- The fixed plate of a spring-applied motor brake: the friction disc is pressed against it.
- Datum: its friction face, and the shaft's axis.
- Disc: rubs between 64 and 89 mm diameter; inside that, a collar of 59 passes through the plate.
- Three spacers, 7 across, stand against the friction face on a 97 circle at 60°, 180° and 300°. M4 screws pass through plate and spacers.
- A chute with the motor's leads lies at 0°, from 46 mm off the axis outward. The surrounding bore is 115.
- Live coil ends begin 7.8 mm beyond the friction face; keep at least 3.5 of air.
- 820 N from the disc, and 12.5 N m of torque.
- 3,000 a year.

Air to the coil ends allows 4.3 mm at most, screw heads included. I take 3.8 mm, which leaves 4.0, and countersink the M4 screws so that nothing stands out. The countersinks go 2.25 mm deep, which leaves 1.55 mm of straight hole under them.

A flat profile with one bore suits laser cutting from S235. The friction face has to be flat, or the disc would rub on it with the brake open, so the plate is then ground.

The outline is 108, which clears the bore by 3.5 all round, with a flat at 46 for the chute. The bore is 64: it starts where the lining starts, and passes the collar with 2.3 mm to spare. Each screw takes about 86 N of the torque (12.5 N m at a radius of 48.5, over three), which the clamped joint holds by friction.

CAD program (FreeCAD, mm):

```python
"""End plate."""

import math
import FreeCAD as App
import Part
from FreeCAD import Vector

CLEAR = {3: 3.4, 4: 4.5, 5: 5.5, 6: 6.6}
COUNTERSINK_D = 9  # ISO 10642 M4
BRAKE_D = 108
BRAKE_FLAT = 46
END_PLATE_T = 3.8
LINING_D = 64
SPACER_PCD = 97


def polar(r, angle):
    return r * math.cos(math.radians(angle)), r * math.sin(math.radians(angle))


def ring(pcd, count, first=0):
    return [polar(pcd / 2, first + 360 * k / count) for k in range(count)]


SPACERS = ring(SPACER_PCD, 3, 60)


def brake_outline(bore):
    """Round, with a flat that lets the motor's leads pass."""
    r = BRAKE_D / 2
    y = math.sqrt(r**2 - BRAKE_FLAT**2)
    top, bottom = Vector(BRAKE_FLAT, y, 0), Vector(BRAKE_FLAT, -y, 0)
    arc = Part.Arc(top, Vector(-r, 0, 0), bottom).toShape()
    flat = Part.LineSegment(bottom, top).toShape()
    outline = Part.Face(Part.Wire([arc, flat]))
    hole = Part.Face(Part.Wire([Part.Circle(Vector(0, 0, 0), Vector(0, 0, 1), bore / 2).toShape()]))
    return outline.cut(hole).Faces[0]


plate = brake_outline(LINING_D).extrude(Vector(0, 0, END_PLATE_T))

sink_depth = (COUNTERSINK_D - CLEAR[4]) / 2 / math.tan(math.radians(90 / 2))
for x, y in SPACERS:
    plate = plate.cut(Part.makeCylinder(CLEAR[4] / 2, END_PLATE_T, Vector(x, y, 0)))
    plate = plate.cut(
        Part.makeCone(CLEAR[4] / 2, COUNTERSINK_D / 2, sink_depth, Vector(x, y, END_PLATE_T - sink_depth))
    )

result = plate
Part.show(result)
```
